The tail of this toy is a chain of four hollow links that swing sideways. You have the lower shell of the second link. Origin: the tail's root pivot on the seam; x runs to the tip.

The upper shell meets yours on the seam, with half widths of 13 mm at x 20, 12.7 at 28 and 11.8 at 36. From it come a 2 mm dowel at x 23, reaching 2 mm down, and a 4.6 mm post at x 31.4, reaching 1.4 mm down and bored for a 2.2 x 6.5 mm tapping screw. The third link turns on that post with an eye 3 mm thick, which lies on the seam above you. Your link itself turns about x 15.4, 8 degrees each way, and should stop against the first link, whose square end is at x 20. The first link is 8.5 mm deep there, and the third starts 7 mm deep. Pull on the tail: 90 N.

A small shell with a visible skin: moulded ABS, 1.6 mm thick, parted on the seam. Its depth runs from 8 to 7.4 mm, between its neighbours.

The front wall is the stop. I cut it to a shallow V, each face 8 degrees off square and 4.6 mm from the pivot, so at full swing one face lies flat on the first link's end. The rear is left open, and the next link's front wall covers it.

The post's end nests 1.2 mm deep in a 4.75 mm socket, whose floor lies 1.4 mm under the seam. So the post is held on both sides of the eye, and a 90 N pull doesn't bend it as a cantilever. The screw comes from below, with 1.6 mm of plastic under its head and the head sunk in a well. The well's boss starts 0.2 mm under the seam, which leaves the eye free to turn. A 2.1 mm hole takes the dowel, so the two shells can't twist round the single screw. The dowel needs only 2.2 mm of depth, but below that the boss would be a solid 4 mm post on a 1.6 mm wall, which would leave a sink mark in the visible skin. So the hole goes down to 6.3 mm under the seam; that leaves 1.6 mm of skin below it and about 1 mm of wall round it. It narrows by 0.6 degrees a side, so that its core pin draws, and is still 2.07 mm wide at the dowel's tip.

The model, in CadQuery:

```python
"""Tail second lower, drawn upside down: Z runs down from the seam. The heights in TAIL_ROWS count from the floor."""

import math
import cadquery as cq

THIN = 1.6  # legs, tail, launcher and gearbox
DRAFT, SLIGHT = 1, 0.6  # on walls; on ribs, bosses and bores
SMALL = 2.2  # pan-head tapping screw
SCREW_HEAD_D = 4.2
BOSS = 4.6
SEAT = 1.6  # plastic under a screw's head
TAIL_SEAM = 63
TAIL_BEND = 8
TAIL_POST = 4.6
TAIL_DOWEL, DOWEL_D = 23, 2  # the dowels clock the halves of each link
TAIL_ROWS = [(20, 13, 55, 80.5), (28, 12.7, 55.2, 80), (36, 11.8, 55.6, 79.5)]
TAIL_FULLNESS = 2.5
NEST = 1.2


def step_along(point, angle, distance):
    return point[0] + distance * math.cos(math.radians(angle)), point[1] + distance * math.sin(math.radians(angle))


def peg(at, z0, z1, d, draft=SLIGHT):
    """A round post of diameter d at z0 that narrows toward z1, or widens if draft is negative."""
    height = z1 - z0
    if draft:
        solid = cq.Solid.makeCone(d / 2, d / 2 - height * math.tan(math.radians(draft)), height)
    else:
        solid = cq.Solid.makeCylinder(d / 2, height)
    return solid.moved(cq.Plane(origin=(*at, z0), xDir=(1, 0.3, 0), normal=(0, 0, 1)).location)


def hewn(solid, facets, inset=0.0):
    """The solid cut back to facets, each a point and an outward normal."""
    for point, normal in facets:
        origin = cq.Vector(*point) - cq.Vector(*normal).normalized() * inset
        solid = solid.cut(cq.Workplane(cq.Plane(origin=origin, normal=normal)).rect(200, 200).extrude(100))
    return solid


def arch(x, y0, y1, top, n, foot, slope, tilt):
    """A section across X from y0 to y1, standing on foot. n is its fullness: 2 an ellipse, 4 nearly square."""
    y, half, high = (y0 + y1) / 2, (y1 - y0) / 2, top - foot
    lean, turns = min(slope * high, 0.6 * half), [k * math.pi / 400 for k in range(401)]
    rise = [abs(math.sin(t)) ** (2 / n) if 0 < k < 400 else 0 for k, t in enumerate(turns)]
    fine = [
        (y + (half - lean * r) * math.copysign(abs(math.cos(t)) ** (2 / n), math.cos(t)), foot + high * r)
        for t, r in zip(turns, rise)
    ]
    run = [0]
    for a, b in zip(fine, fine[1:]):
        run.append(run[-1] + math.dist(a, b))
    points = [fine[0]]
    for k in range(1, 12):
        s = run[-1] * k / 12
        i = sum(length <= s for length in run) - 1
        points.append(tuple(a + (b - a) * (s - run[i]) / (run[i + 1] - run[i]) for a, b in zip(fine[i], fine[i + 1])))
    points.append(fine[-1])
    ways = [cq.Vector(-lean, way * high, 0).normalized() * (run[-1] / 12) for way in (1, -1)]
    normal = (math.cos(math.radians(tilt)), 0, -math.sin(math.radians(tilt)))
    return (
        cq.Workplane(cq.Plane(origin=(x, 0, 0), xDir=(0, 1, 0), normal=normal))
        .spline(points, tangents=ways, parameters=list(range(13)), scale=False)
        .close()
        .val()
    )


def even(rows, count=26):
    """Rows at steps that shorten toward the ends, on curves that pass through the given ones and never overshoot them."""
    steps = [math.hypot(b[0] - a[0], max(abs(v - u) for u, v in zip(a[1:4], b[1:4]))) for a, b in zip(rows, rows[1:])]
    rates = [[(v - u) / h for u, v in zip(a, b)] for a, b, h in zip(rows, rows[1:], steps)]
    slopes = [
        rates[0],
        *([2 * p * q / (p + q) if p * q > 0 else 0 for p, q in zip(a, b)] for a, b in zip(rates, rates[1:])),
        rates[-1],
    ]
    out = []
    for i in range(count):
        s, k = sum(steps) * (i / (count - 1) - 0.08 * math.sin(2 * math.pi * i / (count - 1))), 0
        while k < len(steps) - 1 and s > steps[k]:
            s, k = s - steps[k], k + 1
        t, h = s / steps[k], steps[k]
        out.append([
            (1 + 2 * t) * (1 - t) ** 2 * a + t * (1 - t) ** 2 * h * p + t * t * (3 - 2 * t) * b + t * t * (t - 1) * h * q
            for a, b, p, q in zip(rows[k], rows[k + 1], slopes[k], slopes[k + 1])
        ])
    return out


def body(rows, inset=0.0):
    """Half of a smooth solid on +Z, lofted through rows (x, y0, y1, top, n), or the room inset in it, which runs past the open ends."""
    laid = []
    for k, r in enumerate(rows):
        a, b = rows[max(k - 1, 0)], rows[min(k + 1, len(rows) - 1)]
        y0, y1, top = (
            r[i] + inset * math.hypot(1, (b[i] - a[i]) / (b[0] - a[0])) * (1 if i == 1 else -1) for i in (1, 2, 3)
        )
        laid.append([r[0], y0, y1, top, r[4]])
    laid[0][0] -= inset
    laid[-1][0] += inset
    laid = even(laid)
    foot = -1.0 if inset > 0 else 0.0  # a shell's outside stands on its parting; its room reaches through it
    near = [(laid[max(k - 1, 0)], laid[min(k + 1, len(laid) - 1)]) for k in range(len(laid))]
    steep = [min(math.hypot(1, max(abs(b[1] - a[1]), abs(b[2] - a[2])) / (b[0] - a[0])), 4) for a, b in near]
    leans = [DRAFT * math.cos(math.pi * k / (len(laid) - 1)) for k in range(len(laid))]  # so that the end walls have draft
    wires = [arch(*r, foot - 0.4, math.tan(math.radians(1.5)) * s, lean) for r, s, lean in zip(laid, steep, leans)]
    return hewn(cq.Workplane(obj=cq.Solid.makeLoft(wires)), [((0, 0, foot), (0, 0, -1))])


front = TAIL_ROWS[0][0]
post_before, post = (front - TAIL_POST, 0), (TAIL_ROWS[-1][0] - TAIL_POST, 0)


def tail_front():
    """The front wall of a link is cut to a V, so that it can swing until it meets the link before."""
    lean = math.tan(math.radians(DRAFT))
    vee = [
        ((*step_along(post_before, turn, TAIL_POST), 0), (*step_along((0, 0), turn, -1), lean))
        for turn in (TAIL_BEND, -TAIL_BEND)
    ]
    return [*vee, ((front + 0.4, 0, 0), (-1, 0, lean))]


def tail_skin(inset):
    rows = [(x, -half, half, TAIL_SEAM - low, TAIL_FULLNESS) for x, half, low, top in TAIL_ROWS]
    return hewn(body(rows, inset), tail_front(), inset)


well_d = SCREW_HEAD_D + 0.5
face = NEST + 0.2

# the room, less the screw's boss and the dowel's
room = (
    tail_skin(THIN)
    .cut(peg(post, 0.2, 45, well_d + 2.7, -SLIGHT))
    .cut(peg((TAIL_DOWEL, 0), -3, 25, DOWEL_D + 1.9, -SLIGHT))
)

result = (
    tail_skin(0)
    .cut(room)
    # the counterbore and the hole of the screw, and the nest for the end of the pivot post
    .cut(peg(post, face + SEAT, face + 50, well_d, -SLIGHT))
    .cut(peg(post, face - 3, face + SEAT + 1, SMALL + 0.3, 0))
    .cut(peg(post, -1, face, BOSS + 0.15, 0))
    # the hole runs on past the dowel, down to the skin, which would sink under a solid boss
    .cut(peg((TAIL_DOWEL, 0), -2, 6.3, DOWEL_D + 0.15))
)
```
